When someone lifts a pool cleaner out by its hose, 40 N pulls on the hose's turning socket, and this cap must keep that socket in the cleaner's outlet yet come off by hand. From the outlet's rim, the outlet is 52.4 mm outside and has two bayonet grooves 14.5 mm down, 0.95 mm deep with 45° flanks, each taking a lug 38° long after a 46° turn past a square-ended detent 0.4 mm high; the socket has a 50.4 mm flange whose top is 3.9 mm above the rim, and is 47 mm across above that. The cap works in chlorinated water and sun, must show when it is locked against the outlet's two opposite seams, and is needed 40,000 times a year.

The bayonet grooves decide the shape: a plain ring with two lugs inside and a lip on top. The 52.5 mm bore slips over the outlet, and each lug reaches about 0.85 mm into its groove. With 17 mm of length each, less what their sloped ends lose, the lugs share 40 N over about 28 mm², or 1.4 MPa. Their 45° flanks also turn the pull into up to 20 N outward on each lug. The outlet inside keeps the ring from going far out of round, so it opens there by only about 0.35 mm: 0.15 mm of slack, and 0.2 mm of bending in a 27 × 2 mm ring of PP at 1,300 MPa. That leaves 0.5 mm of each lug in its groove, at 2.5 MPa.

The detent's ends are square and overlap the lugs by 0.3 mm, so a lug with square ends would butt against the detent instead of riding over it. Both ends of each lug therefore slope back by 0.5 mm over their last 1 mm, and meet the detent with 0.2 mm to spare. Riding over it opens the ring by 0.3 mm, which takes about 15 N on each lug. The outer 0.35 mm of each end stays square, and stops the lug at the end of its groove.

Lugs inside a ring would normally need a collapsing core. Here their flanks lie at 45° and are shallow, so a PP moulding stretches off a plain core.

The lip's underside is 4.3 mm above the outlet's rim, 0.4 mm clear of the socket's flange, so the hose turns without rubbing. Its hole is 47.6 mm, which overlaps the flange by 1.4 mm all round and clears the 47 mm socket.

The wall is about 2 mm. Two tabs on the outside, 3 mm wide, line up with the outlet's seams when the lugs are home. The rest of the ring is smooth, and tabs that stood out only 0.6 mm would show the lock but give fingers too little to push. So they stand out 3 mm and run 10 mm up the side. At a friction of 0.3, turning the lugs back over the detent takes about 15 N on each tab, so the cap comes off by hand.

The part in OpenSCAD (millimetres):

```openscad
// Swivel cap. Twists on by two lugs, until its two tabs stand over the outlet's seams; its lip traps the swivel's flange.
// z runs up the outlet, whose rim lies at z = 127.5.

$fn = 180;

OUTLET_D = 52.4;
SWIVEL_CAP_D = 56.6;
SWIVEL_CAP_Z = [107, 134];
LUG_Z = 113;
LUG_R = 25.45;
LUG_FROM = 6;
LUG_ARC = 38;
LUG_SLOPE = [0.5, 1];  // how far each end of a lug slopes back, and over what length
CAP_TAB = [4, 3, 10];  // depth, of which 3 mm stand out of the wall; width; height
SWIVEL_LIP = 131.8;
SWIVEL_D = 47;

low = SWIVEL_CAP_Z[0];
top = SWIVEL_CAP_Z[1];
r = SWIVEL_CAP_D / 2;
bore = OUTLET_D / 2 + 0.05;

// The wall and its lip, with the top's outer edge rounded.
module wall() {
    round_r = 1;
    lean = atan2(0.1, 2.6);  // of the wall below the rounded edge
    centre = [r - 0.8 + round_r * tan(lean) - round_r / cos(lean), top - round_r];
    steps = 16;
    rounded = [for (i = [0 : steps])
        let (a = lean + (90 - lean) * i / steps)
        centre + round_r * [cos(a), sin(a)]];

    rotate_extrude()
        polygon(concat(
            [[bore + 0.7, low], [r + 0.2, low], [r - 0.1, top - 3], [r - 0.7, top - 2.6]],
            rounded,
            [[SWIVEL_D / 2 + 0.35, top], [SWIVEL_D / 2 + 0.3, SWIVEL_LIP],
             [bore, SWIVEL_LIP], [bore + 0.24, low + 0.6]]));
}

// A lug of the swivel's cap: the flanks lie at 45 degrees, so that the cap strips off its core.
module lug() {
    rise = 1.4;
    rotate([0, 0, LUG_FROM])
        rotate_extrude(angle = LUG_ARC)
            polygon([[LUG_R + rise, LUG_Z - 0.7 - rise], [LUG_R, LUG_Z - 0.7],
                     [LUG_R, LUG_Z + 0.7], [LUG_R + rise, LUG_Z + 0.7 + rise]]);
}

// both ends of each lug slope back, so that it rides over the detent on the way in and out
module lug_slopes() {
    back = LUG_SLOPE[0];
    length = LUG_SLOPE[1];
    for (e = [[LUG_FROM, -1], [LUG_FROM + LUG_ARC, 1]])
        rotate([0, 0, e[0]])
            translate([0, 0, LUG_Z])
                linear_extrude(height = 6, center = true)
                    polygon([[LUG_R - 0.2 * back, -1.2 * length * e[1]],
                             [LUG_R + 1.2 * back, 0.2 * length * e[1]],
                             [LUG_R - 0.2 * back, 0.2 * length * e[1]]]);
}

// the tabs start within the wall, clear of the bore, and thin upward for the mould
module tab() {
    middle = r + 3.2 - CAP_TAB[0] / 2;
    thinning = 2 * CAP_TAB[2] * tan(1);
    translate([0, middle, low])
        linear_extrude(height = CAP_TAB[2],
                       scale = [1 - thinning / CAP_TAB[1], 1 - thinning / CAP_TAB[0]])
            square([CAP_TAB[1], CAP_TAB[0]], center = true);
}

union() {
    wall();
    for (turn = [0, 180])
        rotate([0, 0, turn]) {
            difference() {
                lug();
                lug_slopes();
            }
            tab();
        }
}
```
